A gauge with a white dial needs a pointer that reads clearly and barely loads its delicate movement.

From the axis of rotation:
- **Hub:** round seat 4.0 mm across, with a 6 mm head in front and a 4.8 mm lip behind that clamp the pointer. The grip length is 0.46 mm.
- **Scale:** marks 0.6 mm wide, from 35 to 39 mm radius. The tip should lie over the marks but leave their outer ends visible.
- **Surroundings:** free to turn within 43 mm radius. Screw heads on the dial stand 1 mm behind it.

The gauge hangs upright, and a hairspring holds the train with only 0.038 N mm at zero. Keep the out-of-balance moment below a tenth of that. The sweep is 270°, in dry air behind glass. We build 8,000 a year.

Balance decides the outline. A bare needle 38 mm long would pull with about 0.012 N mm, a third of the spring's torque. I add a 22 mm tail and let the width grow evenly from 0.7 mm at the tip to 3.9 mm at the tail's end. That leaves about 0.0018 N mm, a twentieth of the spring's torque.

The pointer is 5052 aluminium, 0.46 mm thick to suit the hub's grip, and weighs about 0.2 g. A compound die blanks the outline and pierces the hole in one stroke, so the hole stays true to the needle. Black paint stands out on the white dial.

The tip ends at 38 mm: 3 mm over the marks, with their last millimetre showing. It is about as wide as a mark. A 7.5 mm boss leaves 1.7 mm of metal round the 4.04 mm hole, enough for head and lip to clamp. Corners are rounded by 0.25 mm for the die.

The model, in build123d:

```python
"""Pointer."""

from build123d import *

PLAY = 0.04
NEEDLE_L, NEEDLE_TIP, COUNTER_L, COUNTER_W, BOSS_D = 38, 0.7, 22, 3.9, 7.5
POINTER_T = 0.46
HUB_SEAT = 4

with BuildPart() as pointer:
    with BuildSketch() as outline:
        Polygon((-COUNTER_L, -COUNTER_W / 2), (NEEDLE_L, -NEEDLE_TIP / 2), (NEEDLE_L, NEEDLE_TIP / 2),
                (-COUNTER_L, COUNTER_W / 2), align=None)
        Circle(BOSS_D / 2)
        fillet(outline.vertices(), 0.25)
    extrude(amount=POINTER_T)
    Hole((HUB_SEAT + PLAY) / 2)

result = pointer.part
```
